Beside a port on a network card, three clear rods carry LED light forward, and this part covers them so that stray light stays in. The rods are 1.5 mm thick and lie in the plane x = 0; from the board's front edge (y) and top (z) they reach back to y = 17.75 and up to z = 11.75, and thicken to 1.6 mm ahead of y = 1.5, where they must come out freely. The board is 1.57 mm thick and offers four 1.35 mm holes at x = ±1.7, y = 12.7 and 19.8, with 2.67 mm of room below; a metal port shell stands at x = 3.7, and nothing may rise above z = 14.47. Expect 0 to 55 °C inside a server, where plastics must be flame-retardant; 200,000 a year.

A narrow box, open below and in front, does this. It is moulded in white V0 nylon, which throws light back toward the rods and can be heat-staked.

Walls and roof are 0.75 mm. The outside is 3.15 mm wide at the top, which leaves about 0.1 mm beside the highest rod, and 12.8 mm tall. Walls lean 0.6° so that the box lifts off a thin core blade. The open front would otherwise need a slide; I lean it back by 3.5°, so the two mould halves can close against each other there without scraping.

The box alone is too narrow to carry pegs at x = ±1.7, so a foot 5 mm wide and 1.3 mm high runs along it. That still leaves 1.2 mm to the port shell. Four 1.2 mm pegs pass through the board and are staked to heads 2.1 mm wide and 0.6 mm high. The gate is at the back of the foot.

The part in FreeCAD (millimetres):

```python
"""Light pipe hood."""

from math import radians, tan
import FreeCAD as App
import Part
from FreeCAD import Vector

BOARD_T = 1.57
HOOD_Y, HOOD_W, HOOD_H, HOOD_WALL, HOOD_FOOT = (2, 21.7), 3.15, 12.8, 0.75, (5, 1.3)
HOOD_PEG, HOOD_PEGS = 1.2, [(x, y) for x in (-1.7, 1.7) for y in (12.7, 19.8)]
PEG_HEAD = (1.75, 0.5)
DRAFT, SHUT_OFF = 0.6, 3.5


def drafted_block(width, y0, y1, height):
    lean = height * tan(radians(DRAFT))
    x, y = width / 2, (y1 - y0) / 2
    # a wedge narrows along its own Y, so it is stood up
    block = Part.makeWedge(
        -x, 0, -y, -y + lean, -x + lean,
        x, height, y, y - lean, x - lean,
    )
    block = block.rotated(Vector(0, 0, 0), Vector(1, 0, 0), 90)
    return block.translated(Vector(0, (y0 + y1) / 2, 0))


def make_peg(d, staked):
    """A peg through the board, with its staked head or with the straight end that gives it."""
    wide, high = PEG_HEAD
    radius, length = (wide * d / 2, high * d) if staked else (d / 2, wide ** 2 * high * d)
    down = Vector(0, 0, -1)
    end = Part.makeCylinder(radius, length, Vector(0, 0, -BOARD_T), down)
    tip = min(end.Faces, key=lambda f: f.CenterOfMass.z)
    end = end.makeChamfer(0.15, tip.Edges)
    return Part.makeCylinder(d / 2, BOARD_T, Vector(0, 0, 0), down).fuse(end)


def hood_body(inset=0):
    """The hood's drafted block, or with an inset the room inside it, which is open at the front."""
    lean = HOOD_H * tan(radians(DRAFT))
    w = HOOD_W / 2 + lean - inset
    return drafted_block(2 * w, HOOD_Y[0] - inset, HOOD_Y[1] - inset, HOOD_H - inset)


staked = True

# the open end leans back
slope = tan(radians(SHUT_OFF))
x = -HOOD_FOOT[0]
profile = Part.makePolygon([
    Vector(x, HOOD_Y[0] - slope, -1),
    Vector(x, HOOD_Y[0] + (HOOD_H + 1) * slope, HOOD_H + 1),
    Vector(x, HOOD_Y[0] - 2, HOOD_H + 1),
    Vector(x, HOOD_Y[0] - 2, -1),
    Vector(x, HOOD_Y[0] - slope, -1),
])
front = Part.Face(profile).extrude(Vector(2 * HOOD_FOOT[0], 0, 0))

hood = (
    hood_body()
    .fuse(drafted_block(HOOD_FOOT[0], *HOOD_Y, HOOD_FOOT[1]))
    .cut(hood_body(HOOD_WALL))
    .cut(front)
)
peg = make_peg(HOOD_PEG, staked)
for x, y in HOOD_PEGS:
    hood = hood.fuse(peg.translated(Vector(x, y, 0)))

result = hood.removeSplitter()
Part.show(result)
```
